Under the hood of a pallet truck, a depth camera looks forward through a slot. It needs a holder. Depths count down from the underside of the truck's top plate, and distances back from the tiller's upright axis.

- **Camera:** 90 wide, 25 high, 62 deep, 180 g. Two M4 threads in its back, 25 mm to each side of the middle. Its axis must lie at depth 109.3, level with the slot.
- **Top plate:** two M4 threads, 60 mm back, 25 mm to each side.
- **Tiller bearing and sensor:** radius 39.5 round the tiller's axis, down to depth 70.
- **Motor brake:** radius 51.5 round an axis 99 mm back. It bobs up with the suspension to depth 108.

The picture must not shake as the truck drives. One per truck, 300 a year.

Between the tiller's bearing, at 39.5 mm back, and the brake, at 47.5, only 8 mm are free. A single upright sheet fits there. I use 3.04 mm S235, laser-cut and bent once. Its front face stands 41 mm back, which leaves 1.5 mm to the bearing and about 3.5 mm to the brake.

The top flange turns to the rear, where the plate's threads are, and is 28 mm deep. The upright leg hangs down 123 mm and ends 14 mm below the camera's axis, so the camera's back lies on it over its full height. All four holes are 4.5 mm, which gives the M4 screws a little room to level the picture.

The bracket is 72 mm wide, for stiffness across the thin sheet. The camera's weight acts 31 mm ahead of the leg and makes 55 Nmm. Over 110 mm of leg that tilts the picture by only about 0.01°.

The part in CadQuery (millimetres):

```python
"""Camera bracket, where it sits in the truck: x points forward, z up from the floor. The tiller's axis is at x = 405, the top plate's underside at z = 670.3 (BEAM_TOP)."""

import cadquery as cq

T3 = 3.04
T13 = 12.7
CLEAR = {3: 3.4, 4: 4.5, 5: 5.5, 6: 6.6, 8: 9, 10: 11}
SIDES = (-1, 1)  # right, left
TOP_Z = 683
BEAM_TOP = TOP_Z - T13
CAMERA_Z = 561
CAMERA_X = 364
CAMERA_SCREWS = [(345, s * 25) for s in SIDES]


low = CAMERA_Z - 14
end = CAMERA_SCREWS[0][0] - 9
r = 3.5  # inner bend radius

bracket = (
    cq.Workplane("XZ")
    .moveTo(CAMERA_X, low)
    .lineTo(CAMERA_X, BEAM_TOP - r - T3)
    .tangentArcPoint((-r - T3, r + T3))
    .lineTo(end, BEAM_TOP)
    .lineTo(end, BEAM_TOP - T3)
    .lineTo(CAMERA_X - T3 - r, BEAM_TOP - T3)
    .tangentArcPoint((r, -r))
    .lineTo(CAMERA_X - T3, low)
    .close()
    .extrude(36, both=True)
)

beam_holes = (
    cq.Workplane("XY", origin=(0, 0, BEAM_TOP))
    .pushPoints(CAMERA_SCREWS)
    .circle(CLEAR[4] / 2)
    .extrude(-T3)
)
camera_holes = (
    cq.Workplane("YZ", origin=(CAMERA_X, 0, CAMERA_Z))
    .pushPoints([(y, 0) for _, y in CAMERA_SCREWS])
    .circle(CLEAR[4] / 2)
    .extrude(-T3)
)

result = bracket.cut(beam_holes).cut(camera_holes)
```
